A scrubber's brush deck hangs on swinging links. The upper one on each side is also joined to a cross tube, which makes both sides rise together.

Distances run from the pivot on the frame, along the line to the deck's pivot:
- Frame pivot at 0 and deck pivot at 280.7 mm. Both take a pressed-in plastic bush, 14 mm outside and 8 mm long, with a 20 mm flange.
- Cross tube: 30 mm outside, square to the link, centred on the line at 48 mm.
- The chassis is 57 mm above the frame pivot, and the lower link's top edge 55 mm below it.
- The deck pivot swings from 30 mm above the level of the frame pivot to 50 mm below it.
- Worst load: 930 N across the link at the deck pivot, when someone steps on that end of the deck.
- Spray and detergent; 600 a year.

The link is a flat bar with one awkward spot: the tube's hole takes 30.3 mm out of it just where the bending is greatest. So the outline swells there. It is about 29 mm deep at the ends and 49 mm at the tube, which leaves 9.5 mm of metal above and below the hole, and it stays clear of chassis and lower link.

At the tube the moment is 930 × 233 = 217,000 N mm. With the hole taken out, the 8 mm plate has about 2,490 mm³ there, so the stress is 87 MPa against 235 for S235. The thickness also matches the bushes' length.

The blank is laser-cut. The two bush seats are drilled and reamed to 14 H7 afterwards, because a press fit wants a rounder and straighter hole than the laser leaves. The tube goes right through its hole and is welded in. Links and tube are then painted against the spray and detergent, with the bush seats masked.

CAD program (build123d, mm):

```python
"""Upper link."""

import math
from build123d import *

CUT = Mode.SUBTRACT


def side(y):
    """Sketch plane with x and z; it is extruded toward -y."""
    return Plane.XZ.offset(-y)


def mirrored(half, about=1):
    """The corners of an outline that is symmetric in its first (0) or second (1) coordinate."""
    return [*half, *[(-c[0], *c[1:]) if about == 0 else (c[0], -c[1], *c[2:]) for c in half[::-1]]]


def outline(plane, corners, inset=0):
    """A sketch through corners (u, v) or (u, v, radius), moved inward by inset."""
    if sum(a[0] * b[1] - b[0] * a[1] for a, b in zip(corners, [*corners[1:], corners[0]])) < 0:
        corners = corners[::-1]
    points, turns = [Vector(*c[:2]) for c in corners], []
    for k, corner in enumerate(corners):
        a, b = (points[k] - points[k - 1]).normalized(), (points[(k + 1) % len(points)] - points[k]).normalized()
        turn = math.atan2(a.cross(b).Z, a.dot(b))
        tip = points[k] + Vector(-a.Y - b.Y, a.X + b.X) * (inset / (1 + a.dot(b)))
        radius = max(corner[2] - inset * math.copysign(1, turn), 0) if len(corner) > 2 and corner[2] else 0
        reach = radius * math.tan(abs(turn) / 2)
        turns.append((tip - a * reach, tip + (b - a).normalized() * radius * (1 / math.cos(turn / 2) - 1), tip + b * reach))
    edges = []
    for (start, middle, stop), following in zip(turns, [*turns[1:], turns[0]]):
        if (stop - start).length > 1e-6:
            edges.append(Edge.make_three_point_arc(start, middle, stop))
        if (following[0] - stop).length > 1e-6:
            edges.append(Edge.make_line(stop, following[0]))
    return plane * Face(Wire(edges))


def flat(plane, corners, thickness, holes=(), windows=()):
    """A laser-cut plate that lies about the plane. holes: (u, v, diameter)."""
    with BuildPart() as plate:
        with BuildSketch(plane):
            add(outline(Plane.XY, corners))
            for window in windows:
                add(outline(Plane.XY, window), mode=CUT)
            for u, v, d in holes:
                with Locations((u, v)):
                    Circle(d / 2, mode=CUT)
        extrude(amount=thickness / 2, both=True)
    return plate.part


BUSH_D = 14
LUG_PLATE = 8
LINK_RUN = 280
LINK_DROP = 20
LINK_L = math.hypot(LINK_RUN, LINK_DROP)
LIFT_TUBE = (30, 3)
LIFT_TUBE_AT = 48

corners = mirrored([(-16, 14, 12), (LIFT_TUBE_AT, 25, 60), (LINK_L + 16, 15, 12)])

result = flat(side(0), corners, LUG_PLATE, [(0, 0, BUSH_D), (LINK_L, 0, BUSH_D), (LIFT_TUBE_AT, 0, LIFT_TUBE[0] + 0.3)])
```
